- Stiffens an upright steel channel that carries the guide rail of a robot's lift column.
- The channel: 208 mm between its legs, 45 mm deep inside, 6 mm thick, inner bend radius 6 mm. The rail is screwed to the outside of its web, along the middle.
- Guide blocks push or pull on the rail with up to 2.6 kN each, square to the web, anywhere along the stroke. The web must stay flat behind the rail.
- The rail's M8 screws have their heads, 13 mm across, inside the channel on its middle line, every 80 mm. A key must reach them.
- A cabinet's side wall is lowered past the edges of the legs, 6 mm away, so nothing may stand out past them.
- Four in each of two channels: 1,600 a year.

Without a rib, the web spans 208 mm between its legs. A strip of it 150 mm long would bow about 0.2 mm under 2.6 kN even if the legs held its edges rigidly, and the rail would follow.

A plate set across the channel ties the web to both legs. I cut it by laser from 6 mm S235, the channel's own steel, and weld it in. It is 207.6 mm wide, which leaves 0.2 mm at each leg to slip it in. It is 45 mm deep, so it uses the whole channel and ends level with the legs.

The two corners toward the web are rounded to 8 mm. The channel's inner bends have 6 mm, so the rib seats on the web and not on the bends.

At 6 mm thick it fits midway between two rail screws, with about 30 mm left to each head for the key. It has no holes or folds, so at 1,600 a year it is just a cut blank.

The model, in CadQuery:

```python
"""Support rib. Keeps the web flat behind the rail."""

import cadquery as cq

RIB = 6
COLUMN = 180
LIFT_W = 364
SEAT = 0.5  # depth of the ground seats of blocks and rails
GUIDE_H = 42
BLOCK_Y = COLUMN / 2 - SEAT
RAIL_Y = BLOCK_Y + GUIDE_H
SUPPORT_W = 220
SUPPORT_T = 6
SUPPORT_R = 6
TAB_Y = 162


def channel_filling():
    """What fits between the channel's legs: the web's inside lies at y = -25, and the legs' edges at y = 20."""
    half, inner = SUPPORT_W / 2 - SUPPORT_T, RAIL_Y - SEAT + SUPPORT_T
    height = LIFT_W / 2 - inner
    return (
        cq.Sketch()
        .push([(0, inner - TAB_Y + height / 2)])
        .rect(2 * half - 0.4, height)
        .reset()
        .vertices("<Y")
        .fillet(SUPPORT_R + 2)
        .reset()
    )


rib = cq.Workplane("XY").placeSketch(channel_filling()).extrude(RIB / 2, both=True)

result = rib
```
